Wheel centre for a kick scooter; front and rear are the same, so 80,000 are needed a year.

- Two sealed bearings, 8 x 22 x 7 mm, with their outer faces 24 mm apart. Between their inner rings lies a steel spacer, 12 mm in diameter and 10 mm long. An axle bolt clamps inner rings and spacer together, and this must not load the balls.
- The spacer has to stay central while the bolt is pushed through.
- The tyre is soft polyurethane, 145 mm in diameter and 23 mm wide, formed directly round this part. It must not creep or come off, though a brake rubs on its tread.
- Load: up to 1,000 N on one wheel, with knocks from paving.
- Used in rain and grit, from frost to summer heat.

Nylon with 30% glass is stiff enough for the spokes and stands the heat of the tyre being moulded over it. One injection moulding gives the whole hub, with the bearing seats moulded to size at 21.9 mm for a light press fit.

The shoulders between the bearings are 9.9 mm apart, 0.1 mm less than the spacer. The bolt's force therefore goes through the inner rings and not the balls. A thin web with a 12.8 mm hole keeps the spacer central.

Five pairs of spokes, one straight and one bent in each, join boss and rim. They are 4 mm thick, close to the rim's 4.2 mm, so the part cools evenly. If one straight spoke took the whole 1,000 N, it would see 1,000 / (4 x 21) = 12 MPa.

Outside the rim a rib 4 mm thick stands 10 mm into the tyre. Ten holes through it, one at each spoke's end, fill with polyurethane and lock the tyre against creep.

The part in FreeCAD (millimetres):

```python
"""Hub."""

import FreeCAD as App
import Part
from FreeCAD import Vector
from math import cos, hypot, radians, sin, tan


def away(r, angle):
    return Vector(r * cos(radians(angle)), r * sin(radians(angle)), 0)


def slot(a, b, width):
    along = (b - a).normalize() * (width / 2)
    side = Vector(-along.y, along.x, 0)
    outline = [
        Part.LineSegment(a + side, b + side),
        Part.Arc(b + side, b + along, b - side),
        Part.LineSegment(b - side, a - side),
        Part.Arc(a - side, a - along, a + side),
    ]
    return Part.Face(Part.Wire([piece.toShape() for piece in outline]))


def upright_edges(shape):
    return [e for e in shape.Edges if abs(e.tangentAt(e.FirstParameter).z) > 0.9]


HUB_W, BOSS_D, SHOULDER_D = 24, 29.5, 20.4
RIM_IN, RIM_OUT, RIM_W = 50.8, 55, 21
KEY_R, KEY_T, KEY_HOLE = 65, 4, (4.5, 10)  # rib inside the tyre
SPOKE_PAIRS, SPOKE_W, SPOKE_DRAFT = 5, 4, 0.6
BENT_SPOKE = [(14, 18), (27.5, 28.5), (52, 20)]  # radius, and angle from the straight spoke
BEARING_W = 7
BEARING_SEAT = 21.9
INNER_SPACER_L = HUB_W - 2 * BEARING_W
HUB_WEB, HUB_WEB_BORE = 2.4, 12.8  # centres the spacer for the bolt
SHOULDER_W = INNER_SPACER_L - 0.1  # so that the axle never loads the balls

origin, axis = Vector(0, 0, 0), Vector(0, 0, 1)

face, seat, shoulder = RIM_W / 2, BEARING_SEAT / 2, SHOULDER_W / 2
half = [(HUB_WEB_BORE / 2, 0), (HUB_WEB_BORE / 2 + 0.1, HUB_WEB / 2), (SHOULDER_D / 2 - 0.2, HUB_WEB / 2),
        (SHOULDER_D / 2, shoulder), (seat, shoulder), (seat, HUB_W / 2 - 0.4), (seat + 0.4, HUB_W / 2), (BOSS_D / 2 - 1, HUB_W / 2),
        (BOSS_D / 2 - 0.5, face), (RIM_OUT - 0.3, face), (RIM_OUT, KEY_T / 2), (KEY_R, KEY_T / 2), (KEY_R, 0)]

windows = Part.Face(Part.Wire(Part.makeCircle(RIM_IN)))
windows = windows.cut(Part.Face(Part.Wire(Part.makeCircle(BOSS_D / 2))))
for turn in range(0, 360, 360 // SPOKE_PAIRS):
    bent = [away(r, turn + angle) for r, angle in BENT_SPOKE]
    for a, b in ((away(10, turn), away(RIM_OUT, turn)), *zip(bent, bent[1:])):
        windows = windows.cut(slot(a, b, SPOKE_W))

profile = Part.makePolygon([Vector(r, 0, z) for r, z in half + half[:1]])
hub = Part.Face(profile).revolve(origin, axis, 360)
foot = [
    e for e in hub.Edges
    if isinstance(e.Curve, Part.Circle) and abs(e.Curve.Radius - (SHOULDER_D / 2 - 0.2)) < 0.01
]
hub = hub.makeFillet(1, foot)  # foot of the shoulder, on the web

# each window narrows from the face to the middle of the hub
for window in windows.Faces:
    prism = window.extrude(Vector(0, 0, face))
    corners = [
        e for e in upright_edges(prism)
        if hypot(e.CenterOfMass.x, e.CenterOfMass.y) > RIM_IN - 0.1
    ]
    prism = prism.makeFillet(0.8, corners)
    top = max(prism.Faces, key=lambda f: f.CenterOfMass.z).OuterWire
    middle = top.makeOffset2D(-face * tan(radians(SPOKE_DRAFT)), 2).Wires[0]
    middle = middle.translated(Vector(0, 0, -face))
    opening = Part.makeLoft([top, middle], True, True)
    hub = hub.cut(opening)

# the tyre keys through the rib at each spoke
key = Part.makeBox(KEY_HOLE[0], KEY_HOLE[1], KEY_T / 2, Vector(RIM_OUT + 0.1, -KEY_HOLE[1] / 2, 0))
key = key.makeFillet(1.5, upright_edges(key))
for angle in (0, BENT_SPOKE[-1][1]):
    for turn in range(0, 360, 360 // SPOKE_PAIRS):
        hub = hub.cut(key.rotated(origin, axis, turn + angle))

result = hub.fuse(hub.mirror(origin, axis))
Part.show(result)
```
